- Function: close the mouth of a wound stator slot, so that no wire can reach the rotor or touch the tooth tips.
- Position, outward from the motor's axis: the tooth tips' shoulders lie at 60.7. The slot is 7.9 wide there, its mouth 3 wide, and its flanks open outward by 7.5° each.
- A film 0.35 thick already lines the flanks from 60.8 outward and stands 4 out of each end of the 200 long stack. The closure must overlap it by about 4.
- Behind it lie 56 wires of 1.12, which start at 61.1.
- It is pushed in lengthwise after winding; resin then fixes it.
- Up to 750 V and 150 °C.
- Yearly need: 72,000.

Only 0.4 is free between the tooth tips and the wires, so a solid wedge has no room. A channel of 0.35 polyester laminate, class 155, fits. It is cut as a strip on a steel rule and folded hot.

Its back spans 7.2, so it rests on both shoulders and bridges the 3 wide mouth. The legs are 4.5 long and lean out by 7.5° with the flanks, flat against the inside of the lining. That gives the overlap and a long path from wire to steel. With the legs inside, the wires press the joint shut.

The inner fold radius is 0.5. The channel is 208 long and ends level with the lining at both ends of the stack. A constant section lets it slide in from one end.

The part in FreeCAD (millimetres):

```python
"""Slot wedge. A channel of film on the tooth tips, its legs inside the liner's.

The motor's axis is z, and z = 0 is the stack's rear face; the slot lies along +x.
"""

import math
import FreeCAD as App
import Part
from FreeCAD import Vector

STACK_L = 200
SLOTS = 24
TOOTH_W = 8
SLOT_START, SLOT_CENTRE = 60.7, 73  # from the axis to the shoulder behind the tooth tips and to the round end's centre
SLOT_PITCH = 360 / SLOTS
SLOT_R = SLOT_CENTRE * math.sin(math.radians(SLOT_PITCH / 2)) - TOOTH_W / 2
LINER_T, LINER_PLAY, LINER_OUT = 0.35, 0.02, 4
WEDGE_LEG, WEDGE_R = 4.5, 0.5


def polar(radius, angle):
    return radius * math.cos(math.radians(angle)), radius * math.sin(math.radians(angle))


def rise(length, angle):
    return length * math.tan(math.radians(angle))


def slot_flank(x, inset, lean=SLOT_PITCH / 2):
    """Half the slot's width at x from the axis; at half the slot pitch of lean the teeth have parallel sides."""
    return (SLOT_R - inset) / math.cos(math.radians(lean)) - rise(SLOT_CENTRE - x, lean)


WEDGE_HALF = slot_flank(SLOT_START, LINER_PLAY + LINER_T)

cos, sin = polar(1, SLOT_PITCH / 2)
tip = (SLOT_START + WEDGE_LEG * cos, WEDGE_HALF + WEDGE_LEG * sin)
side = [(SLOT_START, WEDGE_HALF), tip, (tip[0] + LINER_T * sin, tip[1] - LINER_T * cos),
        (SLOT_START + LINER_T, slot_flank(SLOT_START + LINER_T, LINER_PLAY + 2 * LINER_T))]
points = [Vector(x, y, -LINER_OUT) for x, y in [(x, -y) for x, y in side] + side[::-1]]
channel = Part.Face(Part.makePolygon(points + points[:1]))
wedge = channel.extrude(Vector(0, 0, STACK_L + 2 * LINER_OUT))

inner = [e for e in wedge.Edges
         if e.Length > STACK_L and abs(e.CenterOfMass.x - SLOT_START - LINER_T) < 1e-4]
wedge = wedge.makeFillet(WEDGE_R, inner)

result = wedge
Part.show(result)
```
